- Cross-piece at the back of a case gripper. It holds the rear ends of the fork's guides and cylinder, and stops the fork's return.
- Datum: the gripper's middle, y across; z from the tool flange, up.
- It spans between two side plates, 8 mm thick, with inner faces at y = ±292 and feet at z = -645.
- At z = -580 arrive two guides of 20 mm at y = ±252 and a cylinder tube of 43 mm at y = 0. All have an M8 thread in the end and must be located to within 0.1 mm.
- A shock absorber strikes at y = -52, z = -580 with 1.25 kN.
- The guides also lift the bar with about 330 N when an 80 kg case is clamped out in front.
- Light weight counts, as it comes off the payload.
- 500 a year, indoors.

The absorber's blow decides the section. Taken as a beam on two supports, with no help from the cylinder tube, the bar sees 150 N m in the middle, where the cylinder's socket weakens it. With 12 mm of thickness and 105 mm of height that is about 85 MPa, low for 6061-T6. The lift of the guides acts along the height and hardly counts.

So it is a plain strip, 584 × 105 × 12 mm, laser-cut and anodised, weighing about 2 kg. It reaches from the side plates' feet to z = -540, which leaves 18 mm of metal above the cylinder.

Three sockets, 3 mm deep, are milled in the front face with 0.04 mm of play. They locate the shafts, and countersunk M8 screws from behind only hold them. Two M6 threads in each end take the side plates. At 65 mm apart they also keep the bar from tipping.

The model, in build123d:

```python
"""Rear bar."""

import math
from typing import NamedTuple
from build123d import *

class Cut(NamedTuple):
    """A machined feature. The tool comes from side and works from top to floor along that axis;
    at holds the places in the other two coordinates (for a flat, two opposite corners; for a slot, the centres of its ends)."""

    name: str
    kind: str  # flat, face, bore, groove, spigot, slot, drill, sink, ream, tap, tap through
    side: str
    at: list
    d: float  # of a flat: the cutter that rounds its ends
    top: float
    floor: float
    core: float = 0  # the hole that is there already, or the spigot that stays
    lead: float = 0  # lead-in chamfer
    slant: Location = Location()  # the axes in which a slanted hole is given


def grid(us, vs):
    return [(u, v) for u in us for v in vs]


SIDES = (1, -1)  # the far side, at +y; the near side, at -y
FLANKS = list(zip(SIDES, ("+Y", "-Y")))
FINE_PITCH = {14: 1.5, 18: 1.5}  # M14 and M18 have fine threads
PITCH = {3: 0.5, 4: 0.7, 5: 0.8, 6: 1, 8: 1.25, 10: 1.5, 12: 1.75, 16: 2, 20: 2.5, 24: 3, **FINE_PITCH}
CLEAR = {4: 4.5, 5: 5.5, 6: 6.6, 8: 9, 10: 11, 12: 13.5, 16: 17.5, 20: 21, 24: 26}
SLIP = 0.04  # play of a pin in its bore
DECK_Y = 292
BAR_T = 12
GRIPPER_FOOT = -645
REAR_BAR_SCREWS = (-625, -560)
REAR_BAR_TOP = -540
GUIDE_D = 20
GUIDE_Y = 252
SHAFT_SOCKET = 3  # guides and cylinders stand in bored sockets
FORK_Z = -580
CYLINDER_D = 43


def edge_taps(name, at):
    return [Cut(name, "tap", side, at, 6, way * DECK_Y, way * (DECK_Y - 15)) for way, side in FLANKS]


def shaft_sockets(side, places, face):
    """For a guide, the cylinder and the other guide."""
    floor = face - SHAFT_SOCKET * (1 if side[0] == "+" else -1)
    return [Cut("guide sockets", "bore", side, places[::2], GUIDE_D + SLIP, face, floor, lead=0.5), Cut("cylinder socket", "bore", side, places[1:2], CYLINDER_D + SLIP, face, floor, lead=0.5)]


SHAFT_YS = (-GUIDE_Y, 0, GUIDE_Y)
FORK_SHAFTS = grid(SHAFT_YS, (FORK_Z,))
REAR_BAR_CUTS = [*shaft_sockets("+X", FORK_SHAFTS, BAR_T), Cut("rod screws", "drill", "-X", FORK_SHAFTS, CLEAR[8], 0, BAR_T, lead=4.5),
                 *edge_taps("side frame screws", grid((BAR_T / 2,), REAR_BAR_SCREWS))]
HANGING = (Align.CENTER, Align.CENTER, Align.MAX)
FACING = {"+Z": Rot(0, 0, 0), "-Z": Rot(180, 0, 0), "+Y": Rot(-90, 0, 0), "-Y": Rot(90, 0, 0), "+X": Rot(0, 90, 0), "-X": Rot(0, -90, 0)}


def spot(side, at, level):
    """The place on a face that looks toward side, with its z pointing out of the face."""
    point = list(at)
    point.insert("XYZ".index(side[1]), level)
    return Pos(*point) * FACING[side]


def outline(corners):
    """A polygon from (u, v, corner radius)."""
    with BuildSketch(mode=Mode.PRIVATE) as sketch:
        Polygon(*[corner[:2] for corner in corners], align=None)
        for u, v, radius in corners:
            if radius:
                fillet(sketch.vertices().sort_by_distance((u, v, 0))[0], radius)
    return sketch.face()


def oblong(us, vs, radius):
    return outline([(us[0], vs[0], radius), (us[1], vs[0], radius), (us[1], vs[1], radius), (us[0], vs[1], radius)])


def turned(profile):
    """A body of revolution about z from (radius, z) or (radius, z, corner radius)."""
    with BuildPart(mode=Mode.PRIVATE) as body:
        revolve(Plane.XZ * outline([(*point, 0)[:3] for point in profile]), Axis.Z)
    return body.part


def drilled_depth(cut):
    """How deep the full diameter of the drill goes under a blind thread or a reamed hole."""
    return abs(cut.top - cut.floor) + (2 * PITCH[cut.d] if cut.kind == "tap" else 1)


def drill_size(cut):
    return {"drill": cut.d, "sink": cut.d, "ream": cut.d - 0.3}.get(cut.kind) or round(cut.d - PITCH[cut.d] + 0.001, 1)


def cut_profile(cut):
    """What a round feature takes away, as (radius, z) under its top."""
    r, depth = cut.d / 2, abs(cut.top - cut.floor)
    if cut.kind == "spigot":
        return [(cut.core / 2, -depth), (r, -depth), (r, 0), (cut.core / 2 - cut.lead, 0), (cut.core / 2, -cut.lead)]
    floor = [(0, -depth - r * math.tan(math.radians(31)) * (cut.kind == "sink"))]
    if cut.kind in ("tap", "ream"):
        core, deep = drill_size(cut) / 2, drilled_depth(cut)
        floor = [(0, -deep - core * math.tan(math.radians(20))), (core, -deep), (core, -depth)]
    mouth = [(r, -cut.lead), (r + cut.lead, 0)] if cut.lead else [(r, 0)]
    return [*floor, (r, -depth), *mouth, (0, 0)]


def machine(cuts):
    """Takes the listed features out of the piece that is being built."""
    for cut in cuts:
        if cut.kind == "flat":
            a, b = spot(cut.side, cut.at[0], min(cut.top, cut.floor)).position, spot(cut.side, cut.at[1], max(cut.top, cut.floor)).position
            add(Solid.make_box(*(b - a), Plane(a)), mode=Mode.SUBTRACT)
            if cut.d:
                with Locations(*[spot(cut.side, (cut.at[0][0] + cut.d / 2, v), cut.top) for _, v in cut.at]):
                    Cylinder(cut.d / 2, abs(cut.top - cut.floor), align=HANGING, mode=Mode.SUBTRACT)
        elif cut.kind == "slot":
            a, b = [spot(cut.side, at, cut.top).position for at in cut.at]
            with BuildSketch(Plane((a + b) / 2, x_dir=b - a, z_dir=FACING[cut.side].z_axis.direction), mode=Mode.PRIVATE) as mouth:
                SlotCenterToCenter((b - a).length, cut.d)
            extrude(mouth.sketch, -abs(cut.top - cut.floor), mode=Mode.SUBTRACT)
        else:
            tool = turned(cut_profile(cut))
            with Locations(*[cut.slant * spot(cut.side, at, cut.top) for at in cut.at]):
                add(tool, mode=Mode.SUBTRACT)


face = oblong((-DECK_Y, DECK_Y), (GRIPPER_FOOT, REAR_BAR_TOP), 0)
thickness = BAR_T
holes = ()
windows = ()
cuts = REAR_BAR_CUTS
plane = Plane.YZ

with BuildPart() as piece:
    with BuildSketch(plane):
        add(face)
        for places, d in holes:
            with Locations(*places):
                Circle(d / 2, mode=Mode.SUBTRACT)
        for window in windows:
            add(window, mode=Mode.SUBTRACT)
    extrude(amount=thickness)
    machine(cuts)

result = piece.part
```
